Every toy bear has two of these ears, and the child chooses whether they sit at the sides of the head or on top.

- Side position: a slot 21.92 x 1.42 mm in a flat wall 1.5 mm thick, with free space behind it. The ear must stay in by itself and come out by hand.
- Top position: a slot 11 x 1.5 mm in a wall of the same thickness.
- Load: a finger pushes upward on the outer end with 5 N.
- Room: up to 50 mm out from the head's side.
- Edges are handled by children from eight years old.
- Quantity: 20,000 a year.

Two slots of different length call for one stepped tab. Its root is 22.5 mm wide and keeps that width for 1.5 mm, the thickness of the wall, so the tighter side slot squeezes it by 0.58 mm along the slot, and is meant to squeeze it by 0.08 mm across it. Beyond the root an 11 mm tip, tapered at its end, leads the way in. In the top position only this tip enters, and the root's step rests on the wall.

The ear is a half disc of 17.5 mm radius, die-cut from 1.5 mm E flute. Its straight edge lies against the head on both sides of the tab. A 5 N push at the outer end makes 5 × 17.5 = 88 N mm, or about 4 N across the 22.5 mm root. Whether the squeeze holds that after many changes has to be tested.

With a root of 22 mm, the squeeze along the slot would be only 0.08 mm as well, and some ears would be loose from the start and wouldn't stay in by themselves: a steel-rule die cuts board to about 0.25 mm either way, and the board's own thickness varies by more than 0.08 mm too. The root's 22.5 mm gives 0.58 mm of squeeze along the slot, which the card's edges take up by crushing, and still 0.08 mm when root and slot are each 0.25 mm off the wrong way. Across the slot, the scatter can use up the whole 0.08 mm, so the hold rests on the squeeze along it.

The round edge is cut wavy, 0.3 mm deep, because a straight cut in card can slice a finger.

The part in build123d (millimetres):

```python
"""Ear. Its tab is pushed into a side of the head, whose slot squeezes the root; the narrow tip fits the crown's slots."""

import math
from build123d import *

T = 1.5
TAB_OUT, TAB_TIP = 6, 1.5
WAVE_PITCH, WAVE_R, WAVE_DEEP = 2.2, 1.1, 0.3  # wavy safety edge
EAR_R = 17.5
EAR_ROOT = (22.5, 3)  # 0.58 wider than the side slot is long, since die-cut board scatters
CROWN_SLOT = (11, T)


def symmetric(side):
    """An outline from the corners of its +x half."""
    with BuildSketch() as outline:
        Polygon(*side, *[(-x, y) for x, y in side[::-1]], align=None)
    return outline.sketch


def tab(width, length=TAB_OUT):
    """A tab that stands on the origin and points to +y, with a tapered tip."""
    taper = min(TAB_TIP, length / 4)
    return symmetric([(width / 2, 0), (width / 2, length - 2 * taper), (width / 2 - taper, length)])


count = int(math.pi * EAR_R / WAVE_PITCH) - 1
with BuildPart() as ear:
    with BuildSketch():
        Circle(EAR_R)
        split(bisect_by=Plane.YZ)
        with PolarLocations(EAR_R + WAVE_R - WAVE_DEEP, count, 90 / count - 90, 180):
            Circle(WAVE_R, mode=Mode.SUBTRACT)
        add(tab(*EAR_ROOT), rotation=90)
        add(tab(CROWN_SLOT[0], EAR_ROOT[1] + TAB_OUT), rotation=90)
    extrude(amount=T)

result = ear.part
```
